All the air that a floor robot draws must pass its pleated filter. The holder carries that filter in a well on top of the dust bin, and the owner lifts both out to wash them. Heights in mm from the well's floor.
- Well: 66.4 × 117 at its top, 16.2 up, corner radius 2, walls tapering 0.6° inward toward the floor; the floor is open to the bin but for a rim about 3 wide at the rear and both sides.
- Filter: 53.2 × 111.8 × 6.6, stiff edge.
- Hinged lid: underside at 16.2. Two feet under it, 1.4 wide and 113 apart over all, stop at 8.1 and hold the holder down.
- Air flows upward at 8 l/s and leaves through a window in the well's front wall, from 8.5 to 14.5. A blocked filter sees 4 kPa, 24 N upward.
- No dust may pass round the holder.
- Must come out with two fingers; dust, rinsing water.
- 50,000 a year.

A soft holder can seal on its own, so I mould it in TPE and need no separate gasket. Its body is 1.0 mm clear of the well's walls. At the top a lip 0.7 mm thick reaches about 0.3 mm past them and folds against them as the holder goes in.

The filter is pressed into a pocket 0.2 mm smaller than itself each way. Under it a 1.4 mm floor has three windows of 48 × 33 mm, 4,800 mm² in all, with 3 mm bars between them. The holder is 8 mm high, so the lid's feet stand 0.1 mm above it and take the 24 N of a blocked filter.

For the fingers, the filter sits toward the front, and a trough about 6 mm wide remains behind it. On the wall between stands a fin 24 mm wide, 7.5 mm high and 1.5 mm thick. It ends 0.7 mm under the closed lid.

CAD program (build123d, mm):

```python
"""Filter holder. A soft frame round the filter, with a thin lip that folds against the well's wall, and a fin to pull it out by.

X points to the front, Y to the left and Z up; the well's floor lies at Z = 47.5."""

from build123d import *

DRAFT = 0.6  # degrees
FILTER_WELL, FILTER_Z = (-124, -57.6, -58.5, 58.5), (47.5, 55.5)
FILTER_LEDGE, FILTER_GRIP = 8, (24, 7.5)  # behind the filter its holder has a trough for a fingertip, and a fin so wide and high
FRONT = Plane.YZ  # sketch in (Y, Z), levels along X


def shape(*points):
    """An outline through corners (x, y) or (x, y, fillet); ("arc", x, y) lies on an arc between its neighbours."""
    edges, corners = [], [p for p in points if p[0] != "arc"]
    for k, p in enumerate(points):
        after = points[(k + 1) % len(points)]
        if p[0] == "arc":
            edges.append(Edge.make_three_point_arc(points[k - 1][:2], p[1:], after[:2]))
        elif after[0] != "arc":
            edges.append(Edge.make_line(p[:2], after[:2]))
    face = Face(Wire(edges))
    for x, y, *radius in corners:
        if radius and radius[0]:
            face = face.fillet_2d(radius[0], [face.vertices().sort_by_distance((x, y, 0))[0]])
    return face if face.normal_at().Z > 0 else -face


def rect(x0, x1, y0, y1, r=0):
    return shape((x0, y0, r), (x1, y0, r), (x1, y1, r), (x0, y1, r))


def faces(outlines):
    return [f for o in (outlines if isinstance(outlines, (list, tuple)) else [outlines]) for f in (faces(o) if isinstance(o, (list, tuple)) else o.faces())]


def grown(outline, by):
    return Face(outline.faces()[0].outer_wire().offset_2d(by, kind=Kind.INTERSECTION))


def prism(outlines, z0, z1, draft=DRAFT, on=Plane.XY):
    """Outlines extruded from level z0, where they are widest, to z1."""
    way, solids = Vector(0, 0, 1 if z1 > z0 else -1), []
    for face in faces(outlines):
        solid = Solid.extrude(Pos(0, 0, z0) * face, (0, 0, z1 - z0))
        if draft:
            solid = solid.draft([f for f in solid.faces() if abs(f.normal_at().Z) < 0.01], Plane((0, 0, z0), z_dir=way), draft)
        solids.append(solid.moved(Location(on)))
    return solids


def pad(outlines, z0, z1, draft=DRAFT, on=Plane.XY):
    add(prism(outlines, z0, z1, draft, on))


def pocket(outlines, z0, z1, draft=DRAFT, on=Plane.XY):
    add(prism(outlines, z0, z1, draft, on), mode=Mode.SUBTRACT)


def filter_outline(inset):
    x0, *others = FILTER_WELL
    return grown(rect(x0 + FILTER_LEDGE, *others), -inset)


z0, z1 = FILTER_Z
x0, x1, y0, y1 = FILTER_WELL
well, front, (width, height) = rect(*FILTER_WELL, 2), x0 + FILTER_LEDGE, FILTER_GRIP
with BuildPart() as holder:
    pad(grown(well, -1.1), z1, z0)
    pad(grown(well, 0.2), z1, z1 - 0.7, 0)
    pocket(filter_outline(2.7), z1, z0 + 1.4)
    pocket(rect(x0 + 2.7, front + 1, y0 + 2.7, y1 - 2.7, 1), z1, z0 + 1.4)
    pad(shape((-width / 2, z1), (width / 2, z1), (width / 2 - 1, z1 + height, 3), (1 - width / 2, z1 + height, 3)), front + 1.1, front + 2.6, 0, FRONT)
    pocket([rect(front + 5, x1 - 5, y - 16.5, y + 16.5, 2) for y in (-36, 0, 36)], z0, z1, 0)

result = holder.part
```
